- Job: the upright half of a guard round a microphone capsule. Two of them meet edge to edge and make a full round.
- Datum: floor of the socket in the head ring. The socket is Ø44 and 3.5 mm deep; the wall stands in it.
- A domed crown closes the top. Its skirt, Ø45.2, sits inside the wall from 45.9 to 47.4 mm above the datum and is joined to it there.
- The crown's rim has 30 slots for each half, 5.625° apart, the middle two 2.8° either side of the front. Its webs must not cross the wall's openings.
- A strip 5 mm wide covers each seam and is joined to both halves.
- The capsule is Ø34, centred 28 mm above the datum. At least 40% of the wall in front of it must be open.
- Environment: breath and handling.
- 40,000 a year.

Breath and handling point to stainless steel, here 0.5 mm sheet. It is perforated while flat, then bent to a half cone, so every opening is made in the easy state.

The socket and the crown's skirt set the cone: Ø43.7 outside at the foot, Ø46.3 at the top. The foot has 0.07 to 0.17 mm of radial room in its socket for solder.

Thirty columns follow the crown's 5.625° steps, so its webs stand behind the wall's webs. Each column has 19 square holes of 1.5 mm, 2.25 mm apart. At the top, where columns lie widest, the open share is 1.5² / (2.25 × 2.25) = 44%.

The last hole ends about 1 mm above the ring. At each seam a plain land of 5.6°, about 2.2 mm, takes the solder, and the 5 mm strip hides it.

The model, in FreeCAD:

```python
"""Grille wall, drawn in its place in the microphone: the socket's floor is at z = 100, the front toward -y."""

from math import cos, radians, sin

import FreeCAD as App
import Part
from FreeCAD import Vector

SLEEVE_Z = 27
SLEEVE_L = 69
SEAT_Z = SLEEVE_Z + SLEEVE_L
HEAD_FLANGE_T = 4
GRILLE_Z = SEAT_Z + HEAD_FLANGE_T
MESH_T, MESH_PITCH, MESH_HOLE, MESH_STEP, MESH_COLUMNS, MESH_ROWS = 0.5, 2.25, 1.5, 180 / 32, 15, 19
CROWN_Z, CROWN_R, CROWN_ANGLE, SHOULDER_R, GRILLE_TAPER = 153, 98, 12, 3.2, 1.6

LEAN_SIN, LEAN_COS = sin(radians(GRILLE_TAPER)), cos(radians(GRILLE_TAPER))

# Middle of the mesh where the shoulder runs into the wall
WALL_TOP = (
    (CROWN_R - SHOULDER_R) * sin(radians(CROWN_ANGLE)) + SHOULDER_R * LEAN_COS,
    CROWN_Z - MESH_T / 2 - CROWN_R + (CROWN_R - SHOULDER_R) * cos(radians(CROWN_ANGLE)) - SHOULDER_R * LEAN_SIN,
)
WALL_L = (WALL_TOP[1] - GRILLE_Z) / LEAN_COS
WALL_ROWS = [MESH_HOLE + k * MESH_PITCH for k in range(MESH_ROWS)]
COLUMN_ANGLES = [(k + 0.5) * MESH_STEP - 90 for k in range(-MESH_COLUMNS, MESH_COLUMNS)]

ORIGIN, Y_AXIS, Z_AXIS = Vector(0, 0, 0), Vector(0, 1, 0), Vector(0, 0, 1)


def wall_point(down, out):
    """Point of the wall section, down along the wall and out from the middle of the mesh."""
    x, z = WALL_TOP
    return Vector(x - down * LEAN_SIN + out * LEAN_COS, 0, z - down * LEAN_COS - out * LEAN_SIN)


def wall_sector(angle, rows=()):
    t = MESH_T / 2
    points = [wall_point(0, t), wall_point(WALL_L, t), wall_point(WALL_L, -t), wall_point(0, -t)]
    section = Part.Face(Part.makePolygon(points + points[:1]))
    sector = section.revolve(ORIGIN, Z_AXIS, angle).rotated(ORIGIN, Z_AXIS, -angle / 2)
    if rows:
        corner = Vector(-MESH_T, -MESH_HOLE / 2, -MESH_HOLE / 2)
        opening = Part.makeBox(2 * MESH_T, MESH_HOLE, MESH_HOLE, corner).rotated(ORIGIN, Y_AXIS, GRILLE_TAPER)
        sector = sector.cut([opening.translated(wall_point(down, 0)) for down in rows])
    return sector.Solids[0]


def make_grille_wall():
    """The front half, one column of openings in a pattern. Plain lands at its edges take the solder."""
    land_angle = 90 - MESH_COLUMNS * MESH_STEP
    column, land = wall_sector(MESH_STEP, WALL_ROWS), wall_sector(land_angle)

    def turned(sector, angle):
        return sector.rotated(ORIGIN, Z_AXIS, angle)

    return turned(land, -land_angle / 2).multiFuse(
        [turned(column, angle) for angle in COLUMN_ANGLES] + [turned(land, land_angle / 2 - 180)]
    )


result = make_grille_wall()
Part.show(result)
```
